A drone's propeller has two folding blades, each on a steel bush of 9.96 mm diameter, and the bushes stand 58 mm apart. Their lower ends sit in the hub's base, and this part holds the upper ends. It rests on a 10 x 12 mm post midway between them, and the bushes stand 2 mm higher than this post. An M5 bolt runs down through each bush, and a nylon washer 22 mm across lies round each bush under this part. At 4,000 rpm each blade pulls outward with 2.8 kN, of which about 1.5 kN comes into this part. Four go into an aircraft, 1,200 a year; weight at the rotor should be low.

The two blades pull against each other, so the cap is a tie bar between the bushes. I mill it from 7075 plate, 5 mm thick and 80 mm long.

Its ends are 22 mm rounds, which cover the nylon washers, and the waist is 17 mm wide. Each bush sits in a 10 mm pocket, 2 mm deep. With the bush's 0.3 mm chamfer taken off, the pull bears on 1.7 mm: 1,500 / (10 × 1.7) = 88 MPa. A 5.3 mm hole passes the bolt, whose head clamps on the 3 mm left above.

Two windows, 13 × 8 mm, lighten the bar on either side of the post. They leave 9 × 5 = 45 mm², so the tie carries 1,500 / 45 = 33 MPa on average. The bushes pull 2.5 − 0.85 = 1.65 mm below its mid-thickness, which adds up to 1,500 × 1.65 / (9 × 5² / 6) = 66 MPa of bending at the underside, less what the clamped bushes take up. That makes 99 MPa at most. 7075-T6 yields at about 500 MPa, five times that, which leaves room for fatigue.

The model, in build123d:

```python
"""Hub cap."""

from build123d import *

BOTH = (1, -1)
M5_CLEAR = 5.3
PIVOT = 29
HUB_END = 22
HUB_WAIST = 17
HUB_CAP_T = 5
PIVOT_D = 10
BUSH_SEAT = 2


def rod(d, at, way, length):
    return Solid.make_cylinder(d / 2, length, Plane(Vector(at), z_dir=Vector(way)))


UP = (0, 0, 1)


def hub_bar():
    with BuildSketch() as bar:
        Rectangle(2 * PIVOT, HUB_WAIST)
        with Locations((PIVOT, 0), (-PIVOT, 0)):
            Circle(HUB_END / 2)
        fillet([v for v in bar.vertices() if abs(v.X) < PIVOT], 6)
    return bar.sketch.face()


with BuildPart() as cap:
    with BuildSketch():
        add(hub_bar())
        with Locations((PIVOT, 0), (-PIVOT, 0)):
            Circle(M5_CLEAR / 2, mode=Mode.SUBTRACT)
        with Locations((12.5, 0), (-12.5, 0)):
            RectangleRounded(13, 8, 3.2, mode=Mode.SUBTRACT)
    extrude(amount=HUB_CAP_T)
    add([rod(PIVOT_D, (s * PIVOT, 0, 0), UP, BUSH_SEAT) for s in BOTH], mode=Mode.SUBTRACT)

result = cap.part
```
